The drone's camera head turns on three small motors in series. This arm hangs from the first and carries the second, with about 0.25 kg beyond it.

Datum: centre of the yaw motor's lower face, y to the rear. The roll motor's rear face bears on the arm at y = 50, z = -66.5 mm, its axis along y. Both motors are 28 mm across and 16 mm long, and each takes two M2.5 x 6 screws, 8.5 mm either side of its axis, along x. Leads come down through the yaw motor's 6 mm bore and must reach the roll motor's bore inside the arm.

Hard stops lie 15.5 to 18.5 mm from each axis:
- Yaw: a fixed finger in front, 25 degrees wide, ends 1 mm above the datum. Allow at least 150 degrees each way.
- Roll: two lugs on the moving side, 20 degrees wide, 65 degrees either side of top, reach 7 mm back from the motor's front. Allow at least 40.

Torque is 0.05 N m. 100 a year.

The leads' path decides the process. It turns from vertical to level inside the arm, and no drill or simple mould makes that. Printed from PA12 powder it costs nothing extra, and 100 a year would hardly pay for a mould.

A round hub meets each motor, 29 mm across for yaw and 34 mm for roll, joined by a bent beam 20 mm wide. The 6 mm way leaves 7 mm of nylon on each side, stiff enough for 0.25 kg.

The short screws grip only 3 mm of nylon. Behind that, 5.2 mm wells let head and key through the rest of the hub. A pocket, 11.5 mm high and 5 mm deep, gives the roll motor's own leads room to turn. Fully round, it would leave only 0.15 mm of nylon before the screws' wells, too thin to print soundly. Flats therefore narrow it to 9 mm along x, which leaves 1.4 mm.

Both stops are printed on. The yaw lug, 25 degrees wide, rises 7 mm at the rear and meets the fixed finger at 155 degrees. The roll finger, 20 degrees wide, runs forward over the motor and meets the lugs at 45. Each leaves 5 degrees beyond the range asked for.

The part in CadQuery (millimetres):

```python
"""Yaw arm."""

import math
import cadquery as cq

CLEAR = {2: 2.4, 2.5: 2.9, 3: 3.4, 4: 4.5, 5: 5.5}  # clearance holes, by thread
PLATE_T = 2
SHELF_Z = 551.5
DAMPER_H = 18
GIMBAL_PLATE_Z, GIMBAL_BOX = SHELF_Z - DAMPER_H - PLATE_T, (32, 52, 13)
YAW_Y = -242
ROLL_Y = -192
CAMERA_Z = 434
MOTOR_D, MOTOR_H, MOTOR_SCREW, MOTOR_WAY_D, MOTOR_GRIP = 28, 16, 8.5, 6, 3
STOP_R, STOP_RING_T, YAW_LUG, ROLL_LUG, STOP_LUG_H = (15.5, 18.5), 2, 12.5, 10, 7  # the stops' fingers and lugs, with their half angles
YAW_Z = GIMBAL_PLATE_Z - GIMBAL_BOX[2] - STOP_RING_T
YAW_HUB_H = 13
ROLL_HUB_T = 11
YAW_ARM_W = 20
LEAD_POCKET, LEAD_POCKET_W = (11.5, 5), 9  # its flats leave 1.4 of nylon before the screws' wells


def polar(r, angle):
    return r * math.cos(math.radians(angle)), r * math.sin(math.radians(angle))


def near(*points):
    """A selector of the edges that lie nearest to the points, given in the YZ plane."""
    selector = cq.selectors.NearestToPointSelector((0, *points[0]))
    for p in points[1:]:
        selector = selector + cq.selectors.NearestToPointSelector((0, *p))
    return selector


def motor_holes(length):
    """What a gimbal motor's face asks of the piece it is screwed to, which lies at +z."""
    screws = [(-MOTOR_SCREW, 0), (MOTOR_SCREW, 0)]
    wells = cq.Workplane("XY", origin=(0, 0, MOTOR_GRIP)).pushPoints(screws).circle(5.2 / 2).extrude(length - MOTOR_GRIP)
    return cq.Workplane("XY").pushPoints(screws).circle(CLEAR[2.5] / 2).extrude(length).union(wells)


def cable_way(points, d):
    path = cq.Wire.makePolygon([cq.Vector(*p) for p in points]).fillet(5)
    return cq.Workplane("XY", origin=points[0]).circle(d / 2).sweep(path)


def stop_sector(middle, half, plane):
    """The section of a stop's finger or lug, beside a motor."""
    inner, outer = STOP_R
    return (
        plane.moveTo(*polar(inner, middle - half))
        .threePointArc(polar(inner, middle), polar(inner, middle + half))
        .lineTo(*polar(outer, middle + half))
        .threePointArc(polar(outer, middle), polar(outer, middle - half))
        .close()
    )


YAW_ARM_AT = (0, YAW_Y, YAW_Z - MOTOR_H)
ROLL_REACH = ROLL_Y - YAW_Y
ROLL_DROP = CAMERA_Z - YAW_ARM_AT[2]
YAW_WAY = [(0, 0, 1), (0, 0, -7), (0, 16, -7), (0, ROLL_REACH + 6, -22), (0, ROLL_REACH + 6, ROLL_DROP), (0, ROLL_REACH - 1, ROLL_DROP)]

back = ROLL_REACH + ROLL_HUB_T
roll_at = (0, ROLL_REACH, ROLL_DROP)
side = [
    (0, -YAW_HUB_H + 0.5),
    (15, -YAW_HUB_H + 0.5),
    (ROLL_REACH + 0.5, -27),
    (ROLL_REACH + 0.5, ROLL_DROP),
    (back - 0.5, ROLL_DROP),
    (back - 0.5, -17),
    (17, -1),
    (0, -1),
]

arm = (
    cq.Workplane("YZ")
    .polyline(side)
    .close()
    .extrude(YAW_ARM_W / 2, both=True)
    .edges(near(side[5]))
    .fillet(12)
    .edges(near(side[2], side[1], side[6]))
    .fillet(5)
    .faces("|X")
    .edges()
    .chamfer(2)
)

arm = arm.union(cq.Workplane("XY").circle(MOTOR_D / 2 + 0.5).extrude(-YAW_HUB_H))
arm = arm.union(cq.Workplane("XZ", origin=roll_at).circle(MOTOR_D / 2 + 3).extrude(-ROLL_HUB_T))
arm = arm.cut(motor_holes(ROLL_HUB_T).rotate((0, 0, 0), (1, 0, 0), -90).translate(roll_at))

lead_pocket = (
    cq.Workplane("XZ", origin=roll_at)
    .circle(LEAD_POCKET[0] / 2)
    .extrude(-LEAD_POCKET[1])
    .intersect(cq.Workplane("XZ", origin=roll_at).rect(LEAD_POCKET_W, 2 * LEAD_POCKET[0]).extrude(-LEAD_POCKET[1]))
)
arm = arm.cut(lead_pocket)

yaw_stop = stop_sector(90, YAW_LUG, cq.Workplane("XY", origin=(0, 0, -3))).extrude(STOP_LUG_H + 3)
roll_stop = stop_sector(90, ROLL_LUG, cq.Workplane("XZ", origin=(0, ROLL_REACH + 1, ROLL_DROP))).extrude(MOTOR_H - 1)
arm = arm.union(yaw_stop).union(roll_stop)

arm = arm.cut(motor_holes(YAW_HUB_H).rotate((0, 0, 0), (1, 0, 0), 180))
arm = arm.cut(cable_way(YAW_WAY, MOTOR_WAY_D))

result = arm
```
